Six springs push this moving plate of a motor brake against a friction ring of 59 outside and 49 inside, and a ring-shaped electromagnet pulls it back by 0.2 mm against 280 N. The magnet's face is 73.9 across with a 22 bore and a coil groove from 38 to 55; the springs, 6 across, press at radius 32.25, and three fixed round posts of 6 at radius 33, 120 degrees apart, must take the plate's 2.2 N m while it slides along them. A circlip 23.8 across turns inside it, the largest press is 80 t, the friction ring and plate together set the magnet's gap, and 20,000 plates are needed a year.

The plate is part of the magnet's circuit, so it is low-carbon steel, S235. It is blanked from strip, which takes about 340 × 4 × 350 = 476 kN, or 49 t, and ground flat on both faces because its thickness counts in the gap.

That thickness, 3.8, comes from the flux. Pulling 280 N over poles of about 640 and 1,500 mm² takes 0.56 mWb. At the coil groove's inner edge the plate offers π × 38 × 3.8 = 454 mm², so it works at 1.2 T, short of saturation.

Three slots 6.15 wide, open at the rim, slide on the posts with 0.15 of play. Each post takes 2,200/33/3 = 22 N. The outside is 73, and the 25 bore clears the turning circlip.

The model, in FreeCAD:

```python
"""Armature."""

import FreeCAD as App
import Part
from FreeCAD import Vector

BRAKE_D = 74
SPACER_R = 33
ARMATURE_T = 3.8
ARMATURE_BORE = 25
SPACER_D = 6
GUIDE_PLAY = 0.15
SPACER_ANGLE = 30


def spacer_slot(angle):
    r = (SPACER_D + GUIDE_PLAY) / 2
    x0, x1 = SPACER_R, SPACER_R + 6
    outline = Part.Wire([
        Part.Arc(Vector(x0, r, 0), Vector(x0 - r, 0, 0), Vector(x0, -r, 0)).toShape(),
        Part.LineSegment(Vector(x0, -r, 0), Vector(x1, -r, 0)).toShape(),
        Part.Arc(Vector(x1, -r, 0), Vector(x1 + r, 0, 0), Vector(x1, r, 0)).toShape(),
        Part.LineSegment(Vector(x1, r, 0), Vector(x0, r, 0)).toShape(),
    ])
    slot = Part.Face(outline).extrude(Vector(0, 0, ARMATURE_T))
    return slot.rotated(Vector(0, 0, 0), Vector(0, 0, 1), angle)


armature = Part.makeCylinder(BRAKE_D / 2 - 0.5, ARMATURE_T)
for i in range(3):
    armature = armature.cut(spacer_slot(SPACER_ANGLE + i * 120))  # it slides on the spacers, which take its torque
armature = armature.cut(Part.makeCylinder(ARMATURE_BORE / 2, ARMATURE_T))

result = armature.removeSplitter()
Part.show(result)
```
